This is the idle leg of a measuring machine's moving bridge. It hangs from the beam and rides on one air pad, so it carries only about 400 N, straight down.

Datum: the leg's axis at the beam's underside; the table is 737 mm below.

- Two blocks, each 58.2 x 93.2 mm in plan: one from 0 to 40 mm down, one from 699 to 713. Their true faces lie 29.5 mm outward and 47 mm rearward.
- M4 threads in the outward faces, 36 mm forward and 6 mm rearward; in the rear faces, 16 mm each side. Rows at 7, 33 and 706 mm down.
- Under the lower block, a 55 mm pad; above it, 12 mm forward, a levelling screw 12 mm tall. Fitters must reach this from outside.
- The carriage passes 42.5 mm inward of the axis and 55 mm forward of it, and a cover 61 mm forward.

We build 200 a year.

Strength is no issue here; low moving mass and room around the pad are. I use 6061 rectangular tube, 65 x 100 mm with a 3 mm wall. It weighs 954 mm² × 732 mm × 2.7 g/cm³ = 1.9 kg, and 400 N loads it to under 1 MPa.

The 59 mm inside width lets the 55 mm pad float with 2 mm on each side. Outside, the tube stays 10 mm from the carriage on its inward side and 5 mm in front, and 11 mm from the cover. At 732 mm long it ends 5 mm above the table, so it never touches the granite.

Drawn tube isn't exact, so only the outer and rear walls are screwed to the blocks. The other two keep a 0.8 mm gap that takes up the tolerance. Twelve countersunk holes match the threads.

A 46 x 20 mm window in the outer wall starts level with the lower block's top, where the spanners work. Two M4 threads beside it take a lid. The tube is sawn, milled, drilled and painted.

CAD program (CadQuery, mm):

```python
"""Slim leg."""

import cadquery as cq

CLEARANCE = {3: 3.4, 4: 4.5, 5: 5.5, 6: 6.6, 8: 9.0}
GAP, WALL = 24, 14  # from a way to the wall that holds the adjusters, and that wall
LEG_H = 737
SKIRT = 5
SLIM = (65, 100)
SLIM_WALL = 3
SLIM_R = 5
SLIM_PAD_Y = -12
LEG_HEAD_H = 40
SEAT_HEIGHTS = (WALL / 2 - LEG_HEAD_H, -WALL / 2, GAP + WALL / 2 - LEG_H)
WINDOW = (46, 20)
WINDOW_R = 4
HATCH_Z = GAP + WALL + WINDOW[1] / 2 - LEG_H

SINK_D = 9  # for ISO 10642 M4


def make_slim_leg():
    # Both planes have their local x along the leg's z.
    side = cq.Workplane("ZY", origin=(-SLIM[0] / 2, 0, 0))
    back = cq.Workplane("ZX", origin=(0, SLIM[1] / 2, 0))

    bore = (
        cq.Workplane("XY")
        .rect(SLIM[0] - 2 * SLIM_WALL, SLIM[1] - 2 * SLIM_WALL)
        .extrude(SKIRT - LEG_H)
        .edges("|Z")
        .fillet(SLIM_R - SLIM_WALL)
    )
    window = (
        side.center(HATCH_Z, SLIM_PAD_Y)
        .rect(WINDOW[1], WINDOW[0])
        .extrude(-SLIM_WALL)
        .edges("|X")
        .fillet(WINDOW_R)
    )
    return (
        cq.Workplane("XY")
        .rect(*SLIM)
        .extrude(SKIRT - LEG_H)
        .edges("|Z")
        .fillet(SLIM_R)
        .cut(bore)
        .copyWorkplane(cq.Workplane("ZY", origin=(-SLIM[0] / 2, 0, 0)))
        .pushPoints([(z, y) for z in SEAT_HEIGHTS for y in (-36, 6)])
        .cskHole(CLEARANCE[4], SINK_D, 90, depth=2 * SLIM_WALL)
        .copyWorkplane(back)
        .pushPoints([(z, x) for z in SEAT_HEIGHTS for x in (-16, 16)])
        .cskHole(CLEARANCE[4], SINK_D, 90, depth=2 * SLIM_WALL)
        .cut(window)
        .copyWorkplane(cq.Workplane("ZY", origin=(-SLIM[0] / 2, 0, 0)))
        .pushPoints([(HATCH_Z, SLIM_PAD_Y + s * 28) for s in (1, -1)])
        .hole(4, depth=2 * SLIM_WALL)
    )


result = make_slim_leg()
```
